An acetal gear that passes the drive on to a bag sealer's conveyor needs a fixed axle to run on, at 85 rpm for eight hours a day with a little grease monthly. The axle is carried at one end only, by a 4 mm steel plate with a 10 mm hole; measured back from the plate's front face, the gear's hub, with a 12 mm bore, lies at 28 to 41 mm and the middle of its teeth at 35 mm. If the conveyor jams, the gear motor's peak of 6 N m puts 236 N on each of the gear's two meshes, so allow 2 x 236 = 472 N across the axle; 3,000 are needed a year.

The axle hangs out from a thin plate, so the plate joint matters more than the pin. It is turned from 16 mm free-cutting steel bar and zinc plated.

A 16 mm collar seats on the plate's rear face. The load acts 31 mm behind it: 472 x 31 = 14.6 N m, which an M5 screw from the front holds with 14600 / 8 = 1.8 kN. In the collar itself the stress is only 14600 / 402 = 36 MPa. The 9.95 mm spigot centres the axle in its hole and ends 0.5 mm short of the plate's front, so the screw clamps the plate and not the spigot. It does so through a 15 x 1 mm washer, as its 9.5 mm head alone would pass into the 10 mm hole. An undercut at the spigot's foot lets the collar seat flat.

The gear runs on a pin of 11.85 mm, 0.15 mm under its bore. Between the collar's end at 27.8 mm and a clip groove at 41.2 mm the 13 mm hub has 0.4 mm of end play.

The model, in FreeCAD:

```python
"""Intermediate shaft. z = 0 is the plate's front face and z points forward, so distances back from that face are negative."""

import FreeCAD as App
import Part
from FreeCAD import Vector

SHOULDER_D = 16
RELIEF_W = 1.3
RELIEF_DEEP = 0.2
M5 = 5
PLATE_T = 4
SEAT_HALF = 28
END_THREAD = 12
AXLE_HOLE = 10
GEAR_Y = SEAT_HALF
GEAR_W = 12
GEAR_PIN = 11.85
GEAR_CLIP_Y = GEAR_Y + GEAR_W + 1.2


def turned(profile):
    """Revolves corners (diameter, z) about z."""
    points = [Vector(d / 2, 0, z) for d, z in profile]
    section = Part.Face(Part.makePolygon(points + points[:1]))
    return section.revolve(Vector(0, 0, 0), Vector(0, 0, 1), 360)


clip = -GEAR_CLIP_Y
start = clip - 3.5
end = -0.5
edge = 0.4
axle_d = AXLE_HOLE - 0.05
relief_d = AXLE_HOLE - 2 * RELIEF_DEEP

result = turned([
    (0, start),
    (GEAR_PIN - 2 * edge, start),
    (GEAR_PIN, start + edge),
    # DIN 6799 9
    (GEAR_PIN, clip - 1.15),
    (9, clip - 1.15),
    (9, clip),
    (GEAR_PIN, clip),
    (GEAR_PIN, -GEAR_Y + 0.2),
    (SHOULDER_D, -GEAR_Y + 0.2),
    (SHOULDER_D, -PLATE_T),
    # The undercut at the foot of the shoulder
    (relief_d, -PLATE_T),
    (relief_d, -PLATE_T + RELIEF_W),
    (axle_d, -PLATE_T + RELIEF_W),
    (axle_d, end - edge),
    (axle_d - 2 * edge, end),
    # The bore for the end thread
    (M5, end),
    (M5, end - END_THREAD),
    (0, end - END_THREAD),
])
Part.show(result)
```
